To make a pool robot light enough to climb walls, one of these under each shoulder of its shell must displace at least 110 cm³ of water, and the same piece must fit left and right. It stands on two upright plastic pins 28 mm apart, which taper from about 4.2 mm to 3.8 mm over their top 13 mm; from the midpoint between them, at the foot of that length, the free room runs 41 mm each way along the pins' line, 35.5 mm inward and 9.5 mm outward. The outer limit is upright for 12 mm, then slopes to a line 15 mm inward of the pins at 49 mm height. Made 100,000 times a year, it spends its life in pool water at up to 3 m depth and is pushed on by hand without glue.

Displacement in an awkward room decides the shape. The block is 80 × 43 mm at its base and 48 mm high. Its outer side rises 11 mm and then slopes inward, parallel to the shell, to leave a top about 17 mm wide. That gives about 123 cm³, or 1.2 N of lift less its own weight.

It is symmetrical about the middle of its length, so one mould serves both sides.

Closed-cell foam does not fill with water, and moulding gives the slope and the holes in one step. The sides have 1.5° of draft. The foam must be a firm grade: at 3 m the water presses with 0.3 bar, which would squeeze a very soft one to about 95 cm³. To keep 110 cm³ there, it may lose no more than 10% of its volume.

Two blind holes, 3.7 mm at the mouth and 13 mm deep, are about 0.5 mm tight on the pins. The foam yields and grips without glue, and the holes' floors rest on the pins' tips, which sets the height.

CAD program (OpenSCAD, mm):

```openscad
// Float. Its y points outward, from the middle of its base; the midpoint between the pins is at y = 13. The shell above it keeps it on its pins.

$fn = 96;
eps = 0.01;

DRAFT = 1;
// its outer side slopes with the shell, from the eave to a top so wide, less 1.3 for the inner side's draft
FLOAT_L = 80;
FLOAT_W = 43;
FLOAT_H = 48;
FLOAT_EAVE = 11;
FLOAT_TOP = 18.5;
FLOAT_CORNER = 5;
FLOAT_DRAFT = 1.5;
FLOAT_PINS = [for (s = [1, -1]) [s * 14, 13]];
FLOAT_BORE = 3.7;
FLOAT_GRIP = 13;

outer = FLOAT_W / 2;
ridge = FLOAT_TOP - FLOAT_W / 2;

// A rounded block that narrows upward.
module drafted_pad(length, width, corner, height, draft) {
    hull()
        for (x = [-1, 1], y = [-1, 1])
            translate([x * (length / 2 - corner), y * (width / 2 - corner), 0])
                cylinder(h = height, r1 = corner, r2 = corner - height * tan(draft));
}

// A bore up from z = 0 that narrows upward.
module drafted_bore(d, depth, draft = DRAFT) {
    translate([0, 0, -eps])
        cylinder(h = depth + eps, r1 = d / 2 + eps * tan(draft), r2 = d / 2 - depth * tan(draft));
}

// Everything above the slope from the eave to the ridge.
module slope() {
    run = (outer - ridge) / (FLOAT_H - FLOAT_EAVE);
    rotate([90, 0, 90])
        linear_extrude(height = FLOAT_L + 2 * eps, center = true)
            polygon([
                [outer, FLOAT_EAVE],
                [outer, FLOAT_H + eps],
                [ridge - eps * run, FLOAT_H + eps]
            ]);
}

difference() {
    drafted_pad(FLOAT_L, FLOAT_W, FLOAT_CORNER, FLOAT_H, FLOAT_DRAFT);
    slope();
    for (p = FLOAT_PINS)
        translate(p)
            drafted_bore(FLOAT_BORE, FLOAT_GRIP);
}
```
